A servo motor turns a robot's forearm through a spur pair. Design the driving gear. All distances are from the motor's face, along the shaft.

- Motor shaft: Ø19, ending at 35 mm, with a 6 mm key and an M6 thread in its end. The rotor's Ø25 shoulder is at 3 mm. The fixed pilot around it is also 3 mm high and must not be touched.
- Mating wheel: module 1, 75 teeth, from 77 to 89 mm, with its axis 54 mm away.
- A shaft seal for Ø30 runs on the part from 20 to 27 mm. It sits in a housing with a Ø34 hole, and the part enters from the wheel's side.
- Peak torque 7.2 N m, both ways, in grease.
- A washer and screw press on the part's far end.
- 40 a year.

The centre distance sets the teeth: 2 x 54 - 75 = 33. At the 16.5 mm pitch radius, 7.2 N m is 436 N, which gives about 100 MPa at the tooth root. I case-harden 16MnCr5 for wear, and grind the bore and the seal's land afterwards.

The wheel is far from the motor, so a long Ø30 hub carries the teeth out to 76-90 mm. They are 14 mm wide against the wheel's 12, so an axial error costs no contact. Their middle overhangs the shaft's end by 48 mm; the hub sees only about 10 MPa from that.

The teeth's root is Ø30.5, just above the hub, so the hob runs out freely. A Ø24 nose bears on the rotor's shoulder alone and holds the hub 1.5 mm off the fixed pilot. The keyway is broached right through and leaves 2.8 mm of hub above it.

The model, in CadQuery:

```python
"""Roll pinion. ."""

import math
import cadquery as cq

LOW_KEY = (8, 5, 3)  # DIN 6885-3, for hollow shafts
KEYS = {10: (3, 3, 1.8), 19: (6, 6, 3.5), 22: (6, 6, 3.5), 25: (8, 7, 4), 48: LOW_KEY}  # DIN 6885: width, height, depth in the shaft
LEAD = 0.5
SHAFT_SHOULDER = 3
CASE_REAR = -86
PLATE_T = 12
ADAPTER_T = 24
MOTOR_FACE = CASE_REAR - PLATE_T - ADAPTER_T
MODULES = {4: 1, 5: 1.5, 6: 1.5}
TRAIN = {4: (330, 33, 75, -45), 5: (210, 36, 36, -65), 6: (90, 36, 36, -81)}  # axis: motor's bearing angle, pinion, wheel, wheel's rear face
WHEEL_W = 12
PINION_HUB = 30
PINION_NOSE = (24, 1.5)  # bears on the rotor's shoulder alone, and holds the hub off the motor's face


def cos(a):
    return math.cos(math.radians(a))


def sin(a):
    return math.sin(math.radians(a))


def polar(r, a):
    return r * cos(a), r * sin(a)


def top(z):
    return cq.Workplane("XY", origin=(0, 0, z))


def keyway_top(d):
    width, height, depth = KEYS[d]
    return d / 2 - depth + height + 0.2


def keyway(d, z0, z1):
    return top(z0).box(keyway_top(d), KEYS[d][0], z1 - z0, centered=(False, True, False))


def flank(m, z, r, backlash):
    """Half the angle that an involute tooth of 20 degrees fills at radius r."""
    involute = lambda a: math.tan(a) - a
    return math.degrees((math.pi / 2 - backlash / m) / z + involute(math.radians(20)) - involute(math.acos(min(1, m * z / 2 * cos(20) / r))))


def backlash(m):
    return 0.04 * m


def teeth(m, z, z0, z1):
    """A spur gear between z0 and z1, with a tooth on +X."""
    root, tip = m * (z / 2 - 1.25), m * (z / 2 + 1)
    start = max(root, m * z / 2 * cos(20))
    radii = [start + (tip - start) * k / 4 for k in range(5)]
    foot = flank(m, z, start, backlash(m))
    gear = top(z0).moveTo(*polar(root, -foot))
    for k in range(z):
        mid, following = 360 * k / z, 360 * (k + 1) / z
        up, down = ([polar(r, mid + s * flank(m, z, r, backlash(m))) for r in radii] for s in (-1, 1))
        if start > root:
            gear = gear.lineTo(*up[0])
        gear = (
            gear.spline(up[1:], includeCurrent=True)
            .threePointArc(polar(tip, mid), down[-1])
            .spline(down[-2::-1], includeCurrent=True)
        )
        if start > root:
            gear = gear.lineTo(*polar(root, mid + foot))
        gear = gear.threePointArc(polar(root, (mid + following) / 2), polar(root, following - foot))
    return gear.close().extrude(z1 - z0)


def pinion_teeth(axis):
    """Where a wrist pinion's teeth begin and end, from the motor's face."""
    start = TRAIN[axis][3] - 1 - MOTOR_FACE
    return start, start + WHEEL_W + 2


axis = 4

start, end = pinion_teeth(axis)
hub_face = SHAFT_SHOULDER + PINION_NOSE[1]

nose = top(SHAFT_SHOULDER).circle(PINION_NOSE[0] / 2).extrude(PINION_NOSE[1])
hub = top(hub_face).circle(PINION_HUB / 2).extrude(start - hub_face).faces("<Z").edges().chamfer(1)

result = (
    hub.union(nose)
    .union(teeth(MODULES[axis], TRAIN[axis][1], start, end))
    .faces(">Z")
    .workplane(origin=(0, 0, 0))
    .hole(19)
    .edges("%CIRCLE")
    .edges(cq.selectors.RadiusNthSelector(0))
    .chamfer(LEAD)
    .cut(keyway(19, 0, end))
)
```
